The speed controller at the end of a drone's arm needs a cover from below. On half of the arms the cover also carries a spray nozzle, and on half it is caught by a latch when the arm is folded. One shape must do for all.

Datum: the rotor's axis in the plane of the rim above, z up, x outward.

- Rim above: 70 mm round at z = 0, with M3 threads, 9 mm deep, at y = ±28.5.
- Arm tube, 30 mm, enters along -x and ends at x = -34, its axis at z = 0.
- Controller plugs hang to z = -0.4.
- Nozzle's stalk: a 30 mm flange against the underside on the axis, drawn up by an M5 screw under a 30 mm washer. Stalk and nozzle weigh under 0.1 kg.
- Latch: a 0.6 mm leaf with its top at z = -20 catches a 7 mm peg at x = 25, which must reach z = -23.
- Rinsed and sprayed; water must run out. Landings reach 3 g.
- 800 a year.

One moulding can hold the cup, screw towers and latch peg, and 800 a year of one shape justify a tool. Glass-filled nylon is stiff enough for the nozzle and tough enough for the peg.

The cup is 19.5 mm deep, which keeps its underside 0.5 mm above the latch. Walls are 2 mm with 1.5° of draft; the floor is 3 mm, because the nozzle's flange and washer clamp it. A 30.4 mm saddle in the wall fits round the tube.

The peg stands 3.5 mm below the floor and is also the drain: a 3 mm hole runs through it, so one feature does both jobs. The 5.5 mm centre hole takes the nozzle's screw and stays open on the other arms.

Two towers bring the screws' heads up to 3 mm below the rim. Short M3 x 8 screws then suffice, and they clamp solid plastic instead of bending the floor.

The part in build123d (millimetres):

```python
"""Pod cover. It carries none of the lift, and comes off by its own two screws."""

import math
from build123d import *

UP = (Align.CENTER, Align.CENTER, Align.MIN)
DOWN = (Align.CENTER, Align.CENTER, Align.MAX)


def tan(degrees):
    return math.tan(math.radians(degrees))


CLEAR = {3: 3.4, 4: 4.5, 5: 5.5}  # clearance holes
TUBE_D = 30
POD_D = 70
POD_WALL = 2
POD_DEPTH = 19.5
POD_FLOOR = 3
POD_DRAIN = 3
POD_DRAIN_AT = 25
PEG_D, PEG_H = 7, 3.5  # the drain's spout, which the arm's latch catches
NECK_TO = 62
COVER_DRAFT, COVER_EDGE, COVER_SADDLE = 1.5, 5, TUBE_D + 0.4
COVER_SCREWS = [(0, -28.5), (0, 28.5)]
COVER_SEAT = 3
COVER_WELL = 6.4
ALONG_X = Rot(0, 90, 0)


def rod(d, start, end, mode=Mode.ADD, at=Location()):
    """A cylinder along the z of at, from start to end."""
    with Locations(at * Pos(0, 0, start)):
        Cylinder(d / 2, end - start, align=UP, mode=mode)


def bore(d, start, end, at=Location()):
    rod(d, start, end, Mode.SUBTRACT, at)


def cover_cup(inset):
    """The cup of the pod cover, or the room in it, which leaves a tower for each screw."""
    r, floor = POD_D / 2 - inset, POD_FLOOR * bool(inset) - POD_DEPTH
    with BuildPart() as cup:
        with Locations((0, 0, floor)):
            Cone(r + floor * tan(COVER_DRAFT), r, -floor, align=UP)
        fillet(cup.edges().sort_by(Axis.Z)[0], COVER_EDGE - inset)
        if inset:
            with Locations(*COVER_SCREWS):
                Cone(COVER_WELL / 2 + inset - floor * tan(COVER_DRAFT), COVER_WELL / 2 + inset, -floor, align=DOWN, mode=Mode.SUBTRACT)
    return cup.part


with BuildPart() as cover:
    add(cover_cup(0))
    with Locations((POD_DRAIN_AT, 0, -POD_DEPTH)):
        Cone(PEG_D / 2 - PEG_H * tan(COVER_DRAFT), PEG_D / 2, PEG_H, align=DOWN)
    fillet(cover.edges().sort_by(Axis.Z)[0], 0.5)
    add(cover_cup(POD_WALL), mode=Mode.SUBTRACT)
    bore(COVER_SADDLE, -NECK_TO, -POD_D / 2 + 10, ALONG_X)
    for x, y in COVER_SCREWS:
        bore(CLEAR[3], -POD_DEPTH, 0, Pos(x, y))
        with Locations((x, y, -COVER_SEAT)):
            Cone(COVER_WELL / 2 + POD_DEPTH * tan(1), COVER_WELL / 2, POD_DEPTH, align=DOWN, mode=Mode.SUBTRACT)  # room for the screw's head
    bore(CLEAR[5], -POD_DEPTH, 0)  # takes the nozzle stalk's screw
    bore(POD_DRAIN, -POD_DEPTH - PEG_H, 0, Pos(POD_DRAIN_AT, 0))

result = cover.part
```
